- Fixed foot of a turning camera head on an outdoor robot. It holds the spindle that the head turns on, and seals round the turning hub.
- Datum: pan axis at the underside.
- Below: four posts with M6 studs, 10 long, on an 80 mm square; a 3 mm dowel at radius 38.5, standing up to 5 mm into the foot.
- Spindle: enters from below, pilot 40, flange 62 against the underside, four M4 screws on a 53 circle.
- Hub: 65 in diameter from 11 up to 46, then a flange of 92 that turns above 46.
- Lip seal 65 × 80 × 8 round the hub, near the top.
- An M12 breather vent, facing sideways.
- Head: 11.6 kg, centre of mass 160 up, shocks of 2 g.
- Rain, IP55. 100 a year.

A 2 g shock puts 11.6 × 9.81 × 2 × 0.16 = 36 N m on this piece. Along the diagonal the posts are 113 apart, so the worst loaded one takes about 320 N. The spindle's screws are 53 apart there, and the worst takes about 690 N. M6 and M4 threads in 6061 carry that, the M4 through the full 10 mm floor.

I mill it from a block; the body is 104 square and 44 high. The square leaves solid corners outside the round pocket for the M6 threads, which a round body of that width would not. The pocket is 76 wide, which clears the hub by 5.5 mm all round. The seal's 80 mm seat and the spindle's 40 mm pilot are bored in line, so the lip runs true.

The top stays 2 mm under the hub's flange, which overhangs the seal as a rain cap. The wall is 14 mm thick at the vent and gives its thread full depth. A foot flange of 110 × 5 finishes the lower edge.

The part in CadQuery (millimetres):

```python
"""Pan base."""

import cadquery as cq

PITCH = {3: 0.5, 4: 0.7, 5: 0.8, 6: 1, 8: 1.25}
GLAND_D = 12
LEAD_IN = 0.5
BASE_W, BASE_H, BASE_FLOOR, BASE_HOLES, BASE_FOOT, BASE_VENT_Z = 104, 44, 10, 80, (110, 5), 21
NECK_DOWEL = (3, 30)
NECK_DOWEL_R = 38.5
PAN_SEAL = (65, 80, 8)
SPINDLE_PILOT = 40
SPINDLE_CIRCLE = 53


def tap_blind(places, m, depth):
    thread = places.circle(m / 2).extrude(depth)
    core = places.circle((m - PITCH[m]) / 2).extrude(depth + 3 * PITCH[m])
    return thread.union(core)


def drill_blind(plane, d, depth):
    return (
        plane.polyline([(0, 0), (d / 2, 0), (d / 2, depth), (0, depth + 0.3 * d)])
        .close()
        .revolve(360, (0, 0), (0, 1))
    )


base = (
    cq.Workplane("XY")
    .box(BASE_W, BASE_W, BASE_H, centered=(True, True, False))
    .edges("|Z")
    .fillet(5)
)
foot = (
    cq.Workplane("XY")
    .box(BASE_FOOT[0], BASE_FOOT[0], BASE_FOOT[1], centered=(True, True, False))
    .edges("|Z")
    .fillet(8)
)

# Spindle pilot, pan pocket and seal seat with its lead-in
seat_r, pocket_r = PAN_SEAL[1] / 2, PAN_SEAL[1] / 2 - 2
seat_z = BASE_H - PAN_SEAL[2] - 1
bore = (
    cq.Workplane("XZ")
    .polyline([
        (0, 0),
        (SPINDLE_PILOT / 2, 0),
        (SPINDLE_PILOT / 2, BASE_FLOOR),
        (pocket_r, BASE_FLOOR),
        (pocket_r, seat_z),
        (seat_r, seat_z),
        (seat_r, BASE_H - 2 * LEAD_IN),
        (seat_r + 2 * LEAD_IN, BASE_H),
        (0, BASE_H),
    ])
    .close()
    .revolve(360, (0, 0), (0, 1))
)

spindle_holes = (
    cq.Workplane("XY")
    .polarArray(SPINDLE_CIRCLE / 2, 45, 360, 4)
    .circle(4 / 2)
    .extrude(BASE_FLOOR)
)
base_bolts = tap_blind(cq.Workplane("XY").rarray(BASE_HOLES, BASE_HOLES, 2, 2), 6, 14)
neck_pin = drill_blind(cq.Workplane("XZ", origin=(NECK_DOWEL_R, 0, 0)), NECK_DOWEL[0] + 0.1, 6)
base_vent = (
    cq.Workplane("XZ", origin=(0, -BASE_W / 2, BASE_VENT_Z))
    .circle(GLAND_D / 2)
    .extrude(-16)
)

result = (
    base.union(foot)
    .cut(bore)
    .cut(spindle_holes)
    .cut(base_bolts)
    .cut(neck_pin)
    .cut(base_vent)
)
```
